This yellow cover protects the foam on the starboard bow of an ROV and floods freely with the sea. With x aft from mid-length, y from the centreline and z up from the deck, it stands between frame plates at y 144.5 and 393.7, behind the bow at x −550 and ahead of a bulkhead at x −111.1, no higher than 190 mm. The foam fills x −524 to −114, y 161 to 375 and z up to 143, with its outer nose corner rounded to 95 mm and its top edges rounded to about 100 mm there; nuts up to 24 mm across hold it at (−401, 232) and (−175, 232). A beacon 72 mm across rises through it at (−270, 262). A rubber draw latch, 48 mm wide, pulls down at the nose at y 232, with hooks at x −519 and z 70; a pin at the bulkhead holds the inner end, through a block bonded inside. It sees sun, knocks and 20 sets a year.

A thin shell of this size at 20 a year suits thermoforming: one tool, one sheet, then routing. ASA keeps its colour and toughness in sunlight. The walls are drawn 3 mm thick. The tool's surface is about 2.6 times its footprint, and the sheet thins as it stretches over it: it must start at about 8 mm, for a 3 mm sheet would end little over 1 mm thick on average. The foam's lift does not pass through the shell, because the nuts hold the foam directly.

The shell is about 429 mm long, 234 mm wide and 152 mm high, open below and at the bulkhead. Every wall has 3° of draft so that it leaves the tool. The nose and outboard edges are rounded to 105 mm, which follows the foam and sheds knocks; the inboard top edge has 24 mm.

A recess 27 mm deep in the nose takes the latch inside the outline. Its ledge falls inward at 40°, so the stretched latch's hooks lie behind a lip and cannot slip off.

Two 25 mm holes over the foam's nuts let air out and water in. The beacon passes through a 73 mm hole. The shell ends 1 mm short of the bulkhead, and lifts off once latch, pin and beacon are out of the way.

The model, in CadQuery:

```python
"""Starboard float."""

import math
import cadquery as cq

PLATE = 19.05
FORE_X = -101.6
SKIN, RIM_R, TRIM, FOOT_GAP, END_GAP = 3, 6, 10, 0.1, 1
DRAFT = 3
NOSE_X, FORE_IN, FORE_OUT, FORE_H, FORE_R, FORE_EDGE_R = -541, 152, 386, 152, 105, 24
FORE_END = FORE_X - PLATE / 2
TAIL_X = 530
AFT_H = 155
LATCH_Y = 232
SLOT_W = 27
SLOT_DEPTH = 11
HEAD_W = 53
HEAD_DEPTH = 27
LEDGE_H = 70
HOOK_X = 22
LEDGE_SLOPE = 40
FORE_STUDS = ((-401, 232), (-175, 232))
VENT_D = 25
SONAR_X = -270
SONAR_Y = 262
BEACON_D = 72


def sind(angle):
    return math.sin(math.radians(angle))


def cosd(angle):
    return math.cos(math.radians(angle))


def tand(angle):
    return math.tan(math.radians(angle))


def drafted_pocket(width, depth, floor, grow):
    """A rounded pocket that widens upwards by the draft."""
    height = AFT_H - floor
    foot, mouth = [
        cq.Sketch().rect(2 * (depth + g), width + 2 * g).vertices().fillet(4 + g)
        for g in (grow, grow + height * tand(DRAFT))
    ]
    return (
        cq.Workplane("XY", origin=(0, 0, floor - grow))
        .placeSketch(foot, mouth.moved(cq.Location(cq.Vector(0, 0, height))))
        .loft()
    )


def latch_recess(grow):
    low = LEDGE_H - 15
    ledge = cq.Plane(
        origin=(HOOK_X, 0, LEDGE_H),
        xDir=(0, 1, 0),
        normal=(sind(LEDGE_SLOPE), 0, cosd(LEDGE_SLOPE)),
    )
    below = cq.Workplane(ledge).workplane(offset=-grow).rect(200, 200).extrude(-100)
    head = drafted_pocket(HEAD_W, HEAD_DEPTH, low, grow).cut(below)
    return head.union(drafted_pocket(SLOT_W, SLOT_DEPTH, -30, grow))


def recess_rims(hull):
    """The outside edges of the latch recesses."""
    solid = hull.solids().val()
    rims = []
    for edge in solid.Edges():
        at = edge.positionAt(0.5)
        if abs(abs(at.y) - LATCH_Y) < HEAD_W and abs(at.x) > TAIL_X - 3 * HEAD_DEPTH and at.z > 1 - TRIM:
            a, b = [face.normalAt(at) for face in solid.Faces() if any(edge.isSame(e) for e in face.Edges())]
            if a.dot(b) < 0.95 and not solid.isInside(at + (a - b).normalized() * 0.3):
                rims.append(edge)
    return rims


def fore_hull(inset):
    """The starboard float's outside, or with inset its forming tool; it runs on past the trim lines."""
    edge, high = inset - TRIM * tand(DRAFT), FORE_H - inset + TRIM
    length, width = FORE_END - NOSE_X + 3 * TRIM, FORE_OUT - FORE_IN - 2 * edge
    hull = (
        cq.Workplane("XY", origin=(NOSE_X + edge, FORE_IN + edge, -TRIM))
        .rect(length, width, centered=False)
        .extrude(high, taper=DRAFT)
    )
    hull = (
        hull.faces(">Z").edges("<X or >Y")
        .add(hull.faces("<X").edges(">Y"))
        .fillet(FORE_R - inset)
    )
    hull = (
        hull.faces("<Y").edges()
        .filter(lambda e: e.Center().z > 0 and e.Center().x < FORE_END)
        .fillet(FORE_EDGE_R - inset)
    )
    hull = hull.cut(latch_recess(inset).translate((NOSE_X, LATCH_Y, 0)))
    return hull.newObject(recess_rims(hull)).fillet(RIM_R - inset)


def make_starboard_float():
    trimmed = cq.Workplane("XY", origin=(NOSE_X - TRIM, FORE_IN - TRIM, FOOT_GAP)).box(
        FORE_END - END_GAP - NOSE_X + TRIM,
        FORE_OUT - FORE_IN + 2 * TRIM,
        AFT_H,
        centered=False,
    )
    return (
        fore_hull(0)
        .intersect(trimmed)
        .cut(fore_hull(SKIN))
        .copyWorkplane(cq.Workplane("XY", origin=(0, 0, AFT_H)))
        .pushPoints(FORE_STUDS)
        .hole(VENT_D, 20)
        .pushPoints([(SONAR_X, SONAR_Y)])
        .hole(BEACON_D + 1, 20)
    )


result = make_starboard_float()
```
